- One of four that join a rack rail's rear bracket to its depth channel.
- Stack: bracket 1.5 mm, channel 1.2 mm, both with 3.1 mm holes. The bracket's inboard face is countersunk at 90° to 4.3 mm.
- Pattern: 12 mm along the rail, 14 mm in height.
- Inboard, another member slides past 0.2 mm from the bracket. Outboard, the rivet ends inside the open channel.
- Load on the joint: 79 N vertical, 54 mm from the pattern's centre, and 125 N along the rail.
- Permanent joint, dry air.
- 200,000 a year.

The vertical load works on a lever, and that governs. Each rivet sits 9.2 mm from the centre of the pattern, so 79 × 54 / (4 × 9.2) = 116 N. Adding a quarter of each direct load brings at most 170 N. On a 3 mm shank that is 24 MPa, easy for soft C10C.

The two sides differ. Outboard there is room, so the rivet has a plain head, 5.2 mm across and 0.8 mm high, which spreads the clamping over the thinner channel. Inboard only 0.2 mm is free, so the tail is set into the countersink and ends flush with the bracket. The grip is the 2.7 mm of the stack.

It is headed in one blow from wire and zinc plated before setting.

CAD program (FreeCAD, mm):

```python
"""Bracket rivet."""

import FreeCAD as App
import Part
from FreeCAD import Vector

EXTENSION_T = 1.2
RIVET_D = 3
RIVET_HEAD_D = 5.2
RIVET_HEAD_H = 0.8
RIVET_PLAY = 0.1
SINK_DEPTH = 0.6
HEAD_EDGE = 0.2
BRACKET_T = 1.5


def flush(d, z=0, way=1):
    """A rivet's end as it fills its countersink in the face at z."""
    depth = SINK_DEPTH + RIVET_PLAY / 2
    return [(d / 2 + depth, z), (d / 2, z + way * depth)][::way]


def headed(shank, d, z, h):
    return [(shank / 2, z), (d / 2, z), (d / 2, z + h - HEAD_EDGE), (d / 2 - HEAD_EDGE, z + h)]


BRACKET_RIVET = flush(RIVET_D) + headed(RIVET_D, RIVET_HEAD_D, BRACKET_T + EXTENSION_T, RIVET_HEAD_H)
profile = BRACKET_RIVET

points = [(0, profile[0][1]), *profile, (0, profile[-1][1]), (0, profile[0][1])]
face = Part.Face(Part.makePolygon([Vector(r, 0, z) for r, z in points]))
result = face.revolve(Vector(0, 0, 0), Vector(0, 0, 1), 360)

Part.show(result)
```
